- Guards a motor's fan and leads its air forward over the frame.
- Datum: the frame's rear face, measured rearward.
- It sits on three bosses that reach 54.2 mm from the axis. Each has a radial M4 thread at 7 mm, one at the top and two 30° below the horizontal.
- The fan is 90 mm across and turns between 24 and 48 mm, in either rotation. Air enters from behind and leaves forward around the 96 mm frame and its three ribs.
- The machine's bed lies 56 mm below the axis.
- No finger may reach the blades. Expect knocks, coolant and swarf.
- 6,000 a year.

Knocks and 6,000 pieces a year suit a cup drawn from 0.8 mm DC01 sheet and painted. The blank is about 185 mm across for a 110 mm cup. That ratio of 1.7 can be drawn in one stroke, and the 14 mm corner radius helps the sheet flow.

An outside diameter of 110 mm fits over the bosses and leaves 1 mm above the bed. Between its mouth and the frame's outline it leaves a ring of π/4 x (108.4² − 96²) = 1990 mm² for the air, less what the bosses and ribs block.

The grille has 61 square holes of 6 mm, about 2140 mm² in all, so the inlet is no tighter than the outlet. A finger cannot pass a 6 mm hole, and the blades turn 9.2 mm behind the sheet. Bars of 2 mm remain between the holes.

Three 4.5 mm screw holes lie 6 mm from the open edge. Holes are pierced after drawing, which would distort them.

The model, in CadQuery:

```python
"""Cowl. z = 0 is its open edge, 1 mm behind the frame's rear face; Z points rearward and Y up.

COWL_Y and COWL_SCREW_Y are measured from the frame's front face, 88 mm ahead of its rear face.
"""

from math import hypot
import cadquery as cq

CLEAR = {4: 4.5, 5: 5.5, 6: 6.4}
COWL_D, COWL_T, COWL_L, COWL_ROUND, COWL_Y = 110, 0.8, 57, 14, 89
COWL_SCREW_Y, COWL_ANGLES = 95, (90, 210, 330)
GRILLE_HOLE, GRILLE_PITCH, GRILLE_R = 6, 8, 34  # 10 from the blades

COWL_SEAT_R = COWL_D / 2 - COWL_T
GRILLE = [(i * GRILLE_PITCH, j * GRILLE_PITCH) for i in range(-4, 5) for j in range(-4, 5) if hypot(i, j) * GRILLE_PITCH < GRILLE_R]

cowl = (
    cq.Workplane("XZ")
    .moveTo(COWL_SEAT_R, 0)
    .lineTo(COWL_D / 2, 0)
    .lineTo(COWL_D / 2, COWL_L - COWL_ROUND)
    .tangentArcPoint((COWL_D / 2 - COWL_ROUND, COWL_L), relative=False)
    .lineTo(0, COWL_L)
    .lineTo(0, COWL_L - COWL_T)
    .lineTo(COWL_D / 2 - COWL_ROUND, COWL_L - COWL_T)
    .tangentArcPoint((COWL_SEAT_R, COWL_L - COWL_ROUND), relative=False)
    .close()
    .revolve(360, (0, 0), (0, 1))
)

grille = (
    cq.Workplane("XY", origin=(0, 0, COWL_L))
    .pushPoints(GRILLE)
    .rect(GRILLE_HOLE, GRILLE_HOLE)
    .extrude(COWL_T, both=True)
    .edges("|Z")
    .fillet(1)
)
cowl = cowl.cut(grille)

screw_hole = (
    cq.Workplane("YZ", origin=(COWL_D / 2, 0, COWL_SCREW_Y - COWL_Y))
    .circle(CLEAR[4] / 2)
    .extrude(3, both=True)
)
for a in COWL_ANGLES:
    cowl = cowl.cut(screw_hole.rotate((0, 0, 0), (0, 0, 1), a))

result = cowl
```
